Sections of a rectangular waveguide are bolted together so that they can be taken apart for service. This part forms one side of a joint. Positions count from the middle of the opening.

- Guide: aluminium tube 254 x 130 mm outside, its corners rounded to a radius of 3, its end level with the mating face. The joint to the tube must conduct all round, and nothing may stand proud of the face.
- Opposite flange: 336.6 x 212.7 and 16 thick, with eighteen holes of 11. Four lie at each x = ±149.25, at y = ±25.4 and ±76.2. Five lie at each y = ±87.3, at x = 0, ±50.8 and ±101.6.
- Screws: M10 x 30, put in from the opposite side; the joint must close without nuts.
- At one joint the four corner screws of the short sides are M10 x 50 and run on to hold a hanger behind.
- 25 kW at 915 MHz, wavelength 328.
- Two per machine, 20 a year.

Since the joint must close without nuts, the eighteen holes are threaded M10. The plate is 16 mm thick. A 30 long screw uses 16 in the opposite flange and has 14 left here, 1.4 diameters of thread. The threads go right through, so the longer screws can run on to the hanger.

The outline copies the opposite flange, 336.6 x 212.7. The screws are never more than 50.8 apart along a side, under a sixth of the wavelength, which keeps the contact closed between them.

The opening is 254.2 x 130.2, so the tube slides through with 0.1 of play on each side. On the mating face its edge has a 2 mm chamfer. The weld lies in that groove and is dressed flush, so the faces still meet flat and the current crosses right at the guide's edge.

6061 plate welds to the aluminium tube. Outline, opening and holes are plain milling, which suits 20 a year.

The model, in FreeCAD:

```python
"""Tapped flange."""

import FreeCAD as App
import Part
from FreeCAD import Vector

SIDES = (-1, 1)
GUIDE_W = 254
GUIDE_H = 130
GUIDE_CORNER = 3
FLANGE_W, FLANGE_H, FLANGE_T, BOLT_PITCH, BOLT_EDGE = 336.6, 212.7, 16, 50.8, 19.05
GUIDE_BOLTS = ([(s * (FLANGE_W / 2 - BOLT_EDGE), k * BOLT_PITCH) for k in (-1.5, 1.5, -0.5, 0.5) for s in SIDES]
               + [(k * BOLT_PITCH, s * (FLANGE_H / 2 - BOLT_EDGE)) for k in range(-2, 3) for s in SIDES])
WELD_CHAMFER = 2


def rounded_block(w, h, t, r, z):
    block = Part.makeBox(w, h, t, Vector(-w / 2, -h / 2, z))
    uprights = [e for e in block.Edges if e.BoundBox.ZLength > t / 2]
    return block.makeFillet(r, uprights)


def guide_flange(z, hole, play):
    plate = rounded_block(FLANGE_W, FLANGE_H, FLANGE_T, 6, z)
    opening = rounded_block(GUIDE_W + play, GUIDE_H + play, FLANGE_T, GUIDE_CORNER + 0.2, z)
    bolts = [Part.makeCylinder(hole / 2, FLANGE_T, Vector(x, y, z)) for x, y in GUIDE_BOLTS]
    return plate.cut([opening] + bolts)


hole = 10
play = 0.2

flange = guide_flange(0, hole, play)
opening = [e for e in flange.Edges
           if e.BoundBox.ZMax < 0.01
           and abs(e.CenterOfMass.x) < (GUIDE_W + play) / 2 + 0.01
           and abs(e.CenterOfMass.y) < (GUIDE_H + play) / 2 + 0.01]
flange = flange.makeChamfer(WELD_CHAMFER, opening)

result = flange
Part.show(result)
```
